- Job: to hold nine flat contacts upright at the back of a 9-way D socket and take the push when a plug goes in.
- Distances are behind the flange front. Insulator's back: 2.4. Back shell's lip: inner face 4.5, end 5.0.
- The shell is a D, 17.9 x 9.5 inside, sides 10 degrees, corner radius 3.3; the inner corner between wall and lip has radius 0.3. Window 14.5 x 6.1, corner radius 1.6.
- Contacts in rows of 5 and 4, pitch 2.77, 2.84 apart, staggered by half a pitch. Tails are 0.4 thick along the row and 1.8 wide across it, ending at 8.3 for soldering. Shoulders 3.3 wide rest on the front face.
- Contacts are inserted singly.
- Molten plastic later surrounds the tails and must stay out of the front.
- Push: 30 N in all.
- Yearly need: 200,000.

Flat tails need slots that grip them on every side, both to keep the contacts upright and to stop the melt. The piece is glass-filled, flame-retardant PBT, moulded with blades for the slots; it keeps its shape if the soldering is brief.

The slots measure 0.37 x 1.77, so a 0.4 x 1.8 tail is 0.03 tight each way over 2.0 mm. A 7 degree lead-in, 1.2 deep, opens them to about 0.66 x 2.06 at the front. The 3.3 shoulder still overlaps that by 0.6 at each end and passes on its share of the push.

The plate fills the shell with 0.15 a side and rests on the lip at 4.5, with a 0.3 chamfer past the inner corner. From there a smaller boss goes through the window to 5.6, also with 0.15 a side, which gives the slots the rest of their grip and leaves 2.7 mm of tail to solder.

The model, in CadQuery:

```python
"""Socket retainer."""

from math import radians, tan
import cadquery as cq

PITCH, ROW_GAP, D_SLOPE = 2.77, 2.84, 10
SHEET, BEND_R = 0.5, 0.3
DRAFT = 1
LOOSE = 0.15
SOCKET = dict(ways=9, w=16.33, h=7.9, r=2.5, back=1.3, window=-0.9)
SPLIT = 2.4
BACK_END = 5
BOSS_END = 5.6
FORK_TIGHT = 0.03
LEAD_IN_L = 1.2
LEAD_IN_ANGLE = 7
FORK_T = 0.4
FORK_TAIL = 1.8


def ways(c):
    """Contact places in the order of their numbers; a socket counts the other way round."""
    rows = ((c["ways"] // 2 + 1, ROW_GAP / 2), (c["ways"] // 2, -ROW_GAP / 2))
    return [(-(k - (n - 1) / 2) * PITCH, y) for n, y in rows for k in range(n)]


def d_face(c, grow, z=0):
    """The connector's D, grown all round."""
    x, y = c["w"] / 2 - c["r"], c["h"] / 2 - c["r"]
    narrow = x - 2 * y * tan(radians(D_SLOPE))
    return (
        cq.Workplane("XY", origin=(0, 0, z))
        .polyline([(-narrow, -y), (narrow, -y), (x, y), (-x, y)])
        .close()
        .offset2D(c["r"] + grow)
    )


c = SOCKET
hole = (FORK_T - FORK_TIGHT, FORK_TAIL - FORK_TIGHT)
spread = 2 * LEAD_IN_L * tan(radians(LEAD_IN_ANGLE))

plate = (
    d_face(c, c["back"] - SHEET - LOOSE, -SPLIT)
    .extrude(SPLIT + SHEET - BACK_END, taper=DRAFT)
    .faces("<Z")
    .edges()
    .chamfer(BEND_R)
)
boss = d_face(c, c["window"] - LOOSE, SHEET - BACK_END).extrude(BACK_END - SHEET - BOSS_END)

holes = (
    cq.Workplane("XY", origin=(0, 0, -SPLIT - LEAD_IN_L))
    .pushPoints(ways(c))
    .rect(*hole)
    .extrude(SPLIT + LEAD_IN_L - BOSS_END)
)
lead_in = (
    cq.Workplane("XY", origin=(0, 0, -SPLIT - LEAD_IN_L))
    .rect(*hole)
    .workplane(offset=LEAD_IN_L)
    .rect(hole[0] + spread, hole[1] + spread)
    .loft(ruled=True)
)
lead_ins = (
    cq.Workplane("XY")
    .pushPoints(ways(c))
    .eachpoint(lambda loc: lead_in.val().moved(loc))
)

result = plate.union(boss).cut(holes).cut(lead_ins)
```
